A toy quadcopter's cell sits in its belly, with the camera hung below. This door closes the bay and carries the camera; 100,000 a year. Datum: craft's centre, z = 0 at the seam, front -y.

- Opening: x = ±14.7, from y = -15.4 to the body's rear, where the shell's edge lies at z = -4.4; belly at z = -16.5.
- Hinge cradles for 2.4 mm pins: y = -24.5, z = -12.5, outside x = ±14.65. Opens 100 degrees, camera on.
- Cell: 25 mm wide, underside z = -13.2, rear end y = 20. Landings (105 g craft) must bypass it, through shell rests at z = -14.0 along both sides.
- Catch sills: z = -7.6 in the side walls, y = 12.6 to 17.4.
- Camera, 9 g, slides on rearward: a tongue 5 x 1.7 mm, underside z = -18.35, tip y = -3.5; two hooks at x = ±9.6, bearing at z = -18.5 and stopping at y = 18; sprung jaws closing behind y = 20.5.
- Opened by fingernail, about 6 N.

The hinge lies 9.1 mm ahead of the opening, with the belly's edge between. So each side of the door grows a swan neck that rises from its pin, arches over that edge and runs on as a side rib. Beside the cell there is room for only 1.65 mm of thickness, so the neck gets its strength from depth, 5.4 mm.

ABS suits the springing parts; the skin is 1.1 mm. The side ribs stand up to the shell's rests, so a landing goes round the cell. A flat wall behind the cell stops it and ties the ribs together.

Two catches, 4 mm wide and 1.15 mm thick, hook 0.55 mm over their sills. At 7.8 mm length that strains them by 1.5 x 1.15 x 0.55 / 7.8² = 1.6%. Ramped barbs let a pull open them.

Below, a domed pocket takes the tongue. Two 3 mm pegs have pointed toes for the hooks and square heels for the jaws. A notch at the rear takes the fingernail.

The part in CadQuery (millimetres):

```python
"""Battery door."""

import math
import cadquery as cq

WALL = 0.8  # of the polypropylene shells and caps
CASE_WALL = 0.9
COVER_WALL = 1.1
DRAFT = math.tan(math.radians(0.7))
FIT = 0.1  # play on each side of a moulded seat
GAP = 0.15  # joint line round covers
OUTLINE = [(25.8, 25.8, 9.5), (31, 21.7, 8.6), (38, 18.6, 7), (47, 16.6, 6.5), (56, 15.2, 6.6), (65, 13.9, 6.2), (76, 12.3, 5), (87, 10.8, 4),
           (96, 9.5, 3.1), (101, 9.7, 2.9), (106, 11.5, 2.7), (113, 14.1, 2.4), (120, 15.1, 2.3), (127.5, 13.4, 2.4), (133.9, 8, 2.7), (136.7, 0, 3)]
WAIST = math.hypot(*OUTLINE[0][:2])
POD_BOTTOM, BELLY = -7.5, -16.5
KEEL = [(0, BELLY), (59, BELLY), (62.5, -13), (102, POD_BOTTOM), (145, POD_BOTTOM)]  # radius and height
FLANK = (6, 72, 85)  # each flank is an elliptic arc: its angle at the seam, at the crease and at its end
BAY_X, BAY_FRONT, BAY_REAR, BAY_ROOF = 14.7, -15.4, 21.4, -4.4
CELL, CELL_FRONT, CELL_PLAY, CELL_SLOT = (25, 42, 8), -22, 0.3, 8.8  # pouch 752540 in its wrap with its protection board; the slot lets it swell by a tenth
CELL_Z = BAY_ROOF - CELL_SLOT
LOW_STRAP = (2.5, 8.3)
GUIDES = [(8.7, 12.3), (17.9, 22.5)]  # wedges on the bay's walls, which centre the cell and carry the door
DOOR_X, DOOR_FLOOR, DOOR_REST = BAY_X - GAP - FIT, BELLY + COVER_WALL, CELL_Z - WALL
HINGE_Y = -24.5
HINGE_Z = -12.5
HINGE_PIN = 2.4
PIN_END = 16
SWAN_R, SWAN_LEG, SWAN_KNEE, SWAN_T = (10.2, 15.6), (-4.9, 0.6), 8.2, 1.65  # the door's swan necks: radii, the leg's faces and its widest place from the axis, thickness
LATCH_Y, LATCH_W, LATCH_T, LATCH_Z, LATCH_BARB, LATCH_RAMP = 15, 4, 1.15, -7.6, 0.6, 0.4
LATCH_SLOT = (LATCH_Y - LATCH_W / 2 - 0.4, LATCH_Y + LATCH_W / 2 + 0.4)
HOOD, HOOD_Y = (6.7, 14.2, 3.3), -8.5  # half width, length, depth
PEGS, PEG_D, PEG_END = [(9.6, 19.5), (-9.6, 19.5)], 3, -19.7
PEG_HOLE = (1.1, 1.4)
TOE_W, TOE_L, TOE_TOP, TOE_POINT, HEEL = 2.2, 3.9, -18.6, 1, 1  # each peg's pointed toe, on which the camera hangs, and the heel for its jaw
NAIL_NOTCH = (8, 1.6)


def block(x0, x1, y0, y1, z0, z1):
    return cq.Workplane().box(x1 - x0, y1 - y0, z1 - z0, centered=False).translate((x0, y0, z0))


def rib(x0, x1, y0, y1, root, tip):
    """A wall or steel blade with these sizes at its tip, drafted toward its root."""
    ends = [(DRAFT * abs(tip - root), root), (0, tip)]
    wires = [cq.Wire.makePolygon([cq.Vector(x0 - e, y0 - e, z), cq.Vector(x1 + e, y0 - e, z), cq.Vector(x1 + e, y1 + e, z), cq.Vector(x0 - e, y1 + e, z)], close=True)
             for e, z in ends]
    return cq.Workplane(obj=cq.Solid.makeLoft(wires, True))


def hook(high, wide, thick, barb, ramp, sunk=0.5):
    """A snap arm on z = 0 whose barb points to +x. From that height it catches on a ramp, which takes up tolerance and lets go under a firm pull."""
    lean, tip = DRAFT * (high + sunk), high + ramp + 1.2
    return (
        cq.Workplane("XZ")
        .polyline([(-thick - lean, -sunk), (-lean, -sunk), (0, high), (barb, high + ramp), (barb, high + ramp + 0.2), (-0.15, tip), (-thick + (tip - high) * DRAFT, tip)])
        .close()
        .extrude(wide, both=True)
        .intersect(rib(-3, 3, -wide / 2, wide / 2, -sunk, tip))
    )


def height(profile, r):
    (r0, z0), (r1, z1) = next((pair for pair in zip(profile, profile[1:]) if r <= pair[1][0]), profile[-2:])
    return z0 + (z1 - z0) * (r - r0) / (r1 - r0)


def flank(wall):
    """The body's flank below the seam, round the waist at the rear, wall inside the skin."""
    rows = OUTLINE[::-1] + [(v, u, lean) for u, v, lean in OUTLINE[1:]]
    seam = [cq.Vector(u, v, 0) for u, v, _ in rows]
    ways = [cq.Vector(0, 1, 0), *(((q - p).normalized() + (r - q).normalized()).normalized() for p, q, r in zip(seam, seam[1:], seam[2:])), cq.Vector(-1, 0, 0)]
    run = [0.0]
    for p, q in zip(seam, seam[1:]):
        run.append(run[-1] + (q - p).Length)
    keel = [*KEEL[:2], (76, height(KEEL, 76)), *KEEL[3:]]
    first, crease, last = map(math.radians, FLANK)

    grid = []
    for k in range(25):
        t = first + (last - first) * k / 24
        points = []
        for p, way, (_, _, lean) in zip(seam, ways, rows):
            inward = cq.Vector(-way.y, way.x, 0)
            high = -height(keel, (p + inward * lean).Length)
            a, b = lean / (math.cos(first) - math.cos(crease)), high / (math.sin(crease) - math.sin(first))
            normal = cq.Vector(b * math.cos(t), -a * math.sin(t), 0).normalized() * wall
            z = b * (math.sin(t) - math.sin(first)) + normal.y
            points.append(p + inward * (a * (math.cos(first) - math.cos(t)) + normal.x) + cq.Vector(0, 0, -z))
        pace = 1.05 * math.hypot(points[1].x - points[0].x, points[1].y - points[0].y) / run[1]
        rail = cq.Edge.makeSpline(points, tangents=[cq.Vector(0, pace, 0), cq.Vector(-pace, 0, 0)], parameters=run, scale=False)
        # the fifth of the rail round the waist is wider than the door
        grid.append([rail.positionAt(0.4 + 0.2 * i / 40) for i in range(41)])
    surface = cq.Face.makeSplineApprox(grid, tol=0.002, minDeg=3, maxDeg=8)
    return surface.rotate(cq.Vector(0, 0, 0), cq.Vector(0, 0, 1), 45)


def within_flank(body, wall):
    """The part of a body in front of the rear flank."""
    pieces = body.val().split(flank(wall))
    return cq.Workplane(obj=min(pieces.Solids(), key=lambda s: s.Center().y))


def both_sides(shape):
    return shape.union(shape.mirror("YZ"))


def hood(wall):
    """The pocket under the door that takes the camera's tongue."""
    a, b, c = (size - wall for size in HOOD)
    wires = []
    for k in range(8):
        turn = math.radians(11.5 * k)
        section = cq.Workplane("XZ", origin=(0, HOOD_Y + b * math.sin(turn), BELLY))
        wires.append(section.ellipse(a * math.cos(turn), c * math.cos(turn)).val())
    return cq.Workplane(obj=cq.Solid.makeLoft(wires))


def door_shell():
    """The door's share of the skin."""
    outside = rib(-DOOR_X, DOOR_X, BAY_FRONT - 1, WAIST + 8, BAY_ROOF - GAP, BELLY - 1).intersect(
        block(-BAY_X - 1, BAY_X + 1, BAY_FRONT - 2, WAIST + 9, BELLY, 0)
    )
    room = block(-BAY_X - 1, BAY_X + 1, BAY_FRONT - 2, WAIST + 8, DOOR_FLOOR, BAY_ROOF)
    return within_flank(outside, 0).cut(within_flank(room, COVER_WALL))


def swan_slab():
    """The drafted slice, beside the cell, in which a swan neck and the door's side rib lie."""
    top = HINGE_Z + SWAN_R[1] + 1
    lean = math.tan(math.radians(0.55)) * (top - BELLY)
    return (
        cq.Workplane("XZ", origin=(0, HINGE_Y - 6, 0))
        .polyline([(DOOR_X - SWAN_T, BELLY), (DOOR_X, BELLY), (DOOR_X - lean, top), (DOOR_X - SWAN_T + lean, top)])
        .close()
        .extrude(-60)
    )


def swan_neck():
    """From the hinge pin a leg rises, arches over the front edge of the bay and runs out into the door's side rib"""
    (inner, outer), (front, rear), pin = SWAN_R, SWAN_LEG, HINGE_PIN / 2
    floor, rest, foot = DOOR_FLOOR - 0.5 - HINGE_Z, DOOR_REST - FIT - HINGE_Z, -pin - 0.3

    def side(points):
        return cq.Workplane("YZ", origin=(0, HINGE_Y, HINGE_Z)).polyline(points).close().extrude(BAY_X)

    neck = (
        cq.Workplane("YZ", origin=(0, HINGE_Y, HINGE_Z))
        .circle(outer)
        .circle(inner)
        .extrude(BAY_X)
        .union(side([(front, foot), (rear + DRAFT * foot, foot), (rear + DRAFT * (inner + 1), inner + 1), (front, inner + 1)]))
        .intersect(side([(pin, foot), (pin, 0), (outer, 0), (outer, outer), (front + 0.15, outer), (front, SWAN_KNEE), (-pin - 0.5, 0), (-pin - 0.5, foot + 0.7), (0.2 - pin, foot)]))
        .edges("|X")
        .edges(cq.selectors.NearestToPointSelector((BAY_X / 2, HINGE_Y + rear, HINGE_Z + inner)))
        .fillet(0.6)
    )
    # the side rib, which bears on the shell's rests (the ends of a strap under the cell, and the cell's guides) and leaves the catch free
    neck = (
        neck.union(side([(inner, 0), (inner + 0.05, floor), (LATCH_SLOT[0] - 0.6 - HINGE_Y, floor), (LATCH_SLOT[0] - 0.6 - HINGE_Y, rest),
                         (LOW_STRAP[0] - 0.6 - HINGE_Y, rest), (outer - 1, 3), (inner + 1, 3)]))
        .union(block(0, BAY_X, LATCH_SLOT[1] + 0.6, GUIDES[1][1] + 1.5, DOOR_FLOOR - 0.5, DOOR_REST - FIT))
        .intersect(swan_slab())
    )
    hinge_pin = (
        cq.Workplane("YZ", origin=(DOOR_X - FIT, HINGE_Y, HINGE_Z))
        .circle(pin)
        .extrude(PIN_END - DOOR_X + FIT)
        .faces(">X")
        .edges()
        .chamfer(0.2)
    )
    return neck.union(hinge_pin)


def camera_peg(x, y):
    """A peg with a pointed toe in front and a square heel on its outer side."""
    tip = y - TOE_L
    end = cq.Workplane("XY", origin=(x, y, PEG_END))
    toe = end.polyline([(-TOE_W / 2, 0), (-TOE_W / 2, TOE_POINT - TOE_L), (-0.45, -TOE_L), (0.45, -TOE_L), (TOE_W / 2, TOE_POINT - TOE_L), (TOE_W / 2, 0)]).close().extrude(TOE_TOP - PEG_END)
    slope = (
        cq.Workplane("YZ", origin=(x, 0, 0))
        .polyline([(tip, TOE_TOP - 0.6), (tip + TOE_POINT, TOE_TOP), (tip, TOE_TOP)])
        .close()
        .extrude(TOE_W, both=True)
    )
    post = cq.Workplane("XY", origin=(x, y, PEG_END)).circle(PEG_D / 2).extrude(DOOR_FLOOR - PEG_END)
    hole = cq.Workplane("XY", origin=(x, y, PEG_END)).circle(PEG_HOLE[0] / 2).extrude(PEG_HOLE[1])
    return toe.cut(slope).union(post).union(block(x, x + PEG_D / 2, y, y + HEEL, PEG_END, DOOR_FLOOR)).cut(hole)


def make_battery_door():
    half, floor, stop = DOOR_X, DOOR_FLOOR, CELL_FRONT + CELL[1] + CELL_PLAY
    door = door_shell()
    # the front edge follows the swing
    door = door.cut(cq.Workplane("YZ", origin=(0, HINGE_Y, HINGE_Z)).circle(SWAN_R[0]).extrude(BAY_X, both=True))
    door = door.cut(both_sides(block(half - SWAN_T, BAY_X, BAY_FRONT - 1, HINGE_Y + SWAN_R[0] + 0.1, BELLY - 1, floor + 1)))

    door = door.union(hood(0).intersect(block(-half, half, BAY_FRONT, BAY_REAR, BELLY - 5, BELLY + 0.5)))
    mouth = hood(COVER_WALL).intersect(block(-half, half, BAY_FRONT, BAY_REAR, BELLY - 5, BELLY)).faces(">Z").val()
    door = door.cut(cq.Workplane(obj=cq.Solid.extrudeLinear(mouth, cq.Vector(0, 0, 2))))
    door = door.cut(hood(COVER_WALL))

    for x, y in PEGS:
        door = door.cut(block(x - TOE_W / 2 - FIT, x + TOE_W / 2 + FIT, y - TOE_L - FIT, y - 0.5, BELLY - 0.5, floor + 0.5))
    door = door.cut(block(-NAIL_NOTCH[0] / 2, NAIL_NOTCH[0] / 2, BAY_REAR, WAIST + 8, BAY_ROOF - NAIL_NOTCH[1], 0))
    door = door.union(both_sides(camera_peg(*PEGS[0]))).union(both_sides(swan_neck()))
    # a rib behind each catch bridges the gap in the side rib
    door = door.union(both_sides(block(half - SWAN_T + FIT - CASE_WALL, half - SWAN_T + FIT, GUIDES[0][0] + FIT, GUIDES[1][1], floor - 0.5, DOOR_REST - FIT)))
    # the two catches, and the wall that stops the cell with its flat face and carries the pegs' load to the side ribs
    catch = hook(LATCH_Z - floor, LATCH_W, LATCH_T, LATCH_BARB, LATCH_RAMP).translate((BAY_X - 0.05, LATCH_Y, floor))
    door = door.union(both_sides(catch))
    return (
        door.union(rib(0.1 - CELL[0] / 2, CELL[0] / 2 - 0.1, stop + 0.05, stop + 0.05 + CASE_WALL, floor - 0.5, CELL_Z + 3))
        .union(block(0.5 - half, half - 0.5, stop + 0.05, stop + 0.05 + CASE_WALL, floor - 0.5, DOOR_REST - FIT))
    )


result = make_battery_door()
```
